Grinding spindle, 5,180 rpm, 0.65 N m, 1,000 a year. Places are from the front bearing's front face, minus towards the wheel.

- Bearing 7003, bore 17: 0 to 10. Bearing 7002, bore 15: 132 to 141, then two M15x1 locknuts, 5 each. A wall stands at 154.
- Fixed seal bore, 24.5 mm: -16.5 to -1.5. It mustn't rub.
- Belt pulley, bore 18, pressed on: -31 to -17.
- Wheel hub: 1:5 taper, 15 mm at -32, socket floor at -49.5, drawn on by an M6 screw. It is swapped often and must return true.
- Locking pin, 4.8 mm, crosswise at 122. It stays put while the spindle shifts 3 mm each way.

Loads: belt 72 N at -24.5 (estimated); at the wheel's 50 mm radius, 30 N of push along the axis and 12 N of drag, as far out as -88.

Hubs go on and off this nose for years, and each must run true at once. The spindle is turned from 42CrMo4, quenched and tempered, so that the taper resists marking. Taper, pulley seat and bearing seats are to be ground between centres, on one axis. So the mouth of the nose's M6 hole is a 60° centre, 7 mm across: in a plain 90° lead-in, the grinder's centre would ride on the inner edge alone. It is no wider, because the M8 screw that jacks the hub off stands on its rim, and would sink into an 8 mm mouth.

Strength doesn't set the sizes. At the undercut by the front bearing, 16.4 mm across, belt, push and drag add up to 72 x 24.5 + 30 x 50 + 12 x 88 = 4,300 N mm, or 10 MPa.

- **Nose:** it ends 1.5 mm short of the hub's floor, so the hub seats on the cone.
- **Collar:** 24 mm across, it stops the pulley and front bearing and leaves 0.25 mm in the seal.
- **Middle:** at 16.9 mm it lets the front bearing slide freely to its 17.01 mm seat.
- **Tail:** the locknuts draw the rear bearing's inner ring against a shoulder.
- **Slot:** 5 x 11 mm, right through, so the pin enters anywhere in the 6 mm stroke.

The model, in FreeCAD:

```python
"""Spindle, turned about z, with the wheel's end at -z. z = 0 lies 2 mm behind the front bearing's front face, so each z is the brief's place less 2."""

import FreeCAD as App
import Part
from FreeCAD import Vector
from math import radians, tan

PITCH = {2: 0.4, 3: 0.5, 4: 0.7, 5: 0.8, 6: 1, 8: 1.25, 10: 1.5, 16: 1.5}
PRESS = 0.03
BEARING_FIT = 0.01
LEAD_IN = 0.5
CENTRE_D = 3.5
NOSE_CENTRE_D = 7  # its rim carries the M8 screw that jacks the hub off
UNDERCUT_W = 1.5
UNDERCUT_DEPTH = 0.3
LOCK_PIN_X = 120
SPINDLE_PULLEY_X = (-33, -19, -14.5)
QUILL_STROKE = 6
LOCK_SLOT_W = 5
BEARING_BORE = 17
BEARING_W = 10
BEARING_X = -2
REAR_BEARING_BORE = 15
REAR_BEARING_W = 9
REAR_BEARING_X = 130
NOSE_X, NOSE_D, NOSE_TAPER, NOSE_TAP_L, PULLEY_SEAT_D, SPINDLE_TAIL_X = (-50, -34), 15, 1 / 5, 14, 18, 150
SEAL_D = 24
Y = Vector(0, 1, 0)
Z = Vector(0, 0, 1)


def turned(*profile):
    """Revolves the outline (radius, z) about z."""
    points = [Vector(r, 0, z) for r, z in profile]
    section = Part.Face(Part.makePolygon(points + points[:1]))
    return section.revolve(Vector(0, 0, 0), Z, 360)


def ring(outside, bore, z0, z1, edge=0.4):
    """A ring or plug with its outer edges broken."""
    r = outside / 2
    return turned((bore / 2, z0), (r - edge, z0), (r, z0 + edge), (r, z1 - edge), (r - edge, z1), (bore / 2, z1))


def groove(d, depth, z0, z1, flank=0):
    """Round a shaft of diameter d; its side at z1 may slope outward by flank."""
    r = d / 2
    return turned((r - depth, z0), (r, z0), (r, z1 + flank), (r - depth, z1))


def undercut(d, shoulder, way):
    """Room for the grinding wheel's corner, or for the edge of what seats on the shoulder."""
    return groove(d, UNDERCUT_DEPTH, shoulder, shoulder + way * UNDERCUT_W)


def relief(d, pitch, shoulder, way):
    """The run-out of an outside thread that lies that way from its shoulder."""
    return groove(d, 0.75 * pitch, shoulder, shoulder + way * max(1, 1.5 * pitch), way * 0.75 * pitch)


def centre_hole(z, way, d=CENTRE_D):
    return turned((0, z), (d / 2, z), (0, z + way * d / 2 / tan(radians(30))))


def tap(d, at, along, depth):
    """A blind thread, and its core hole three pitches deeper."""
    thread = Part.makeCylinder(d / 2, depth, at, along)
    core = Part.makeCylinder(round(d - PITCH[d], 1) / 2, depth + 3 * PITCH[d], at, along)
    return thread.fuse(core)


def slot(width, travel, at, along, into, depth):
    """A round-ended slot, or lug, whose end centres are travel apart."""
    a, b = at - along * (travel / 2), at + along * (travel / 2)
    side, end = into.cross(along) * (width / 2), along * (width / 2)
    section = Part.Wire([
        Part.LineSegment(a + side, b + side).toShape(),
        Part.Arc(b + side, b + end, b - side).toShape(),
        Part.LineSegment(b - side, a - side).toShape(),
        Part.Arc(a - side, a - end, a + side).toShape(),
    ])
    return Part.Face(section).extrude(into * depth)


def nose_r(x):
    return (NOSE_D - (NOSE_X[1] - x) * NOSE_TAPER) / 2


def lock_slot(radius, depth):
    """Its end centres are the spindle's stroke apart, so that the locking pin enters wherever the spindle stands."""
    return slot(LOCK_SLOT_W, QUILL_STROKE, Vector(0, radius, LOCK_PIN_X), Z, Y * -1, depth)


(tip, gauge), collar_x, front, rear = NOSE_X, SPINDLE_PULLEY_X[1], BEARING_X + BEARING_W, REAR_BEARING_X
seat, waist, thread_x = (BEARING_BORE + BEARING_FIT) / 2, BEARING_BORE / 2 - 0.05, rear + REAR_BEARING_W - 1.5

spindle = turned((0, tip), (nose_r(tip) - LEAD_IN, tip), (nose_r(tip + LEAD_IN), tip + LEAD_IN), (NOSE_D / 2, gauge), (NOSE_D / 2, collar_x), (0, collar_x))
spindle = spindle.multiFuse([
    ring(PULLEY_SEAT_D + PRESS, 0, gauge + UNDERCUT_W, collar_x + 1, 0.8),
    ring(SEAL_D, 0, collar_x, BEARING_X),
    turned((0, BEARING_X), (seat, BEARING_X), (seat, front + 1), (waist, front + 2), (waist, rear), (0, rear)),  # bearing seat 7003, fit k5
    Part.makeCylinder((REAR_BEARING_BORE + BEARING_FIT) / 2, thread_x - rear, Vector(0, 0, rear)),  # bearing seat 7002, fit k5
    ring(REAR_BEARING_BORE, 0, thread_x - 1, SPINDLE_TAIL_X, 0.8),
]).removeSplitter()

for tool in (
    undercut(NOSE_D, gauge, 1),
    undercut(PULLEY_SEAT_D + PRESS, collar_x, -1),
    undercut(2 * seat, BEARING_X, 1),
    undercut(REAR_BEARING_BORE + BEARING_FIT, rear, 1),
    relief(REAR_BEARING_BORE, 1, thread_x, 1),
    tap(6, Vector(0, 0, tip), Z, NOSE_TAP_L),
    centre_hole(tip, 1, NOSE_CENTRE_D),
    centre_hole(SPINDLE_TAIL_X, -1),
    lock_slot(seat, 2 * seat),
):
    spindle = spindle.cut(tool)

result = spindle.removeSplitter()
Part.show(result)
```
